Two parallel 8 mm steel rods (7.97 mm as ground) carry a sliding shutter in front of a measuring instrument. Each rod needs a guide in the front plate.

- The plate is 8 mm thick, with a 12 mm hole for each guide. Nothing may stand out in front of it.
- Behind the plate there is 22 mm of height, centred on the rod, and 50 mm of length. Over the first 3 mm of that length, a foam seal on the plate fills the lowest 4 mm of the height.
- A coil spring round the rod, 9 mm inside and 10.6 mm outside, presses forward on the guide's rear end with up to 15 N.
- Fully out, the shutter hangs 167 mm in front of the plate and loads each rod with 5 N. Play in the guide may let it drop by 0.3 mm at most.
- The two guides must not bind, though the holes' spacing varies a little.
- No oil: optics are near. 1,200 a year.

The drop at the shutter depends on the guide's length. With a bore of 8.00 mm the play is 0.03 mm. Over the plate's 8 mm alone it would grow to about 0.6 mm at 167 mm. Over 50 mm it is 0.015 + 0.03 x 167 / 50 = 0.12 mm.

So the guide is a 50 mm sleeve, 8 mm of it in the plate and 42 behind. The front part is 11.95 mm in diameter. The 0.05 mm gap is for adhesive: the sleeves are bonded with rods and shutter in place, and so line themselves up. The rear part is 14 mm, the most that clears the foam seal: 11 - 4 = 7 mm are free below the rod's axis. Its shoulder rests on the back of the plate and takes the spring's push, and its end face, from 8 to 14 mm, seats the whole coil.

Phosphor bronze runs dry on ground steel at this light load. The sleeve is turned, drilled and reamed in one chucking, so bore and seat share an axis.

The part in OpenSCAD (millimetres):

```openscad
// Sleeve.

$fn = 96;

PLATE = 8;
FRAME_X = -22;
SLEEVE_END = 28;
eps = 0.01;

module round_bar(d, z0, z1) {
    translate([0, 0, z0])
        cylinder(d = d, h = z1 - z0);
}

module bore(d, z0, z1) {
    round_bar(d, z0 - eps, z1 + eps);
}

// bonded with the shutter in place, so that the two align
module sleeve() {
    difference() {
        union() {
            round_bar(11.95, 0, PLATE + eps);
            round_bar(14, PLATE, SLEEVE_END - FRAME_X);
        }
        bore(8, 0, SLEEVE_END - FRAME_X);
    }
}

sleeve();
```
